- Sets a gripper finger sideways on its jaw, so that a finger can be changed and come back to the same place.
- Jaw: hardened steel, with a 4 mm hole in the floor of a cross slot. The slot is 6 wide and 3 deep below the finger face. The hole is 6.5 deep before it breaks into another recess.
- Finger: a 5 mm bore, lowered over the pin by hand.
- The top must stay below the finger face, so that a plain finger also lies flat.
- Load: a key in the slot carries the grip. The pin sees the sideways share only, at most 100 N.
- It stays in the jaw for good, in dry factory air.
- 3,000 a year.

Repeated finger changes would wear a soft pin, so this one is C45, turned from bar, hardened, and ground on shank and head.

- The head is 5 mm across to suit the finger's bore and 2.8 high, which keeps it 0.2 below the finger face.
- Its top 1.3 mm is a dome that leads the finger on. The 1.5 mm of cylinder below does the locating.
- The shank is 4.02 mm for a press fit in the 4 mm hole. At 5 mm long it ends 1.5 short of the recess beneath.
- The head's shoulder stops on the slot's floor and sets the height without a gauge.
- A 3.7 mm relief under the head lets the grinding wheel run out. It is the weakest section, and 100 N gives only about 9 MPa of shear there.

The model, in FreeCAD:

```python
"""Locating pin."""

import math

import FreeCAD as App
import Part
from FreeCAD import Vector

EDGE = 0.3
PIN_D, PIN_H, PIN_DOME = 5, 2.8, 1.3
PIN_HOLE, PIN_PRESS, PIN_L = 4, 0.02, 5
PIN_RELIEF_D, PIN_RELIEF_W = 3.7, 0.8           # grinding relief

r, shank, relief = PIN_D / 2, (PIN_HOLE + PIN_PRESS) / 2, PIN_RELIEF_D / 2
dome = (r ** 2 + PIN_DOME ** 2) / (2 * PIN_DOME)
half = math.asin(r / dome) / 2

points = [(0, PIN_H), (0, -PIN_L), (shank - EDGE, -PIN_L), (shank, 2 * EDGE - PIN_L), (shank, -PIN_RELIEF_W),
          (relief, -PIN_RELIEF_W), (relief, 0), (r, 0), (r, PIN_H - PIN_DOME)]
outline = Part.makePolygon([Vector(x, 0, z) for x, z in points])
arc = Part.Arc(Vector(r, 0, PIN_H - PIN_DOME),
               Vector(dome * math.sin(half), 0, PIN_H - dome + dome * math.cos(half)),
               Vector(0, 0, PIN_H)).toShape()
profile = Part.Face(Part.Wire(outline.Edges + [arc]))
pin = profile.revolve(Vector(0, 0, 0), Vector(0, 0, 1), 360)

result = pin
Part.show(result)
```
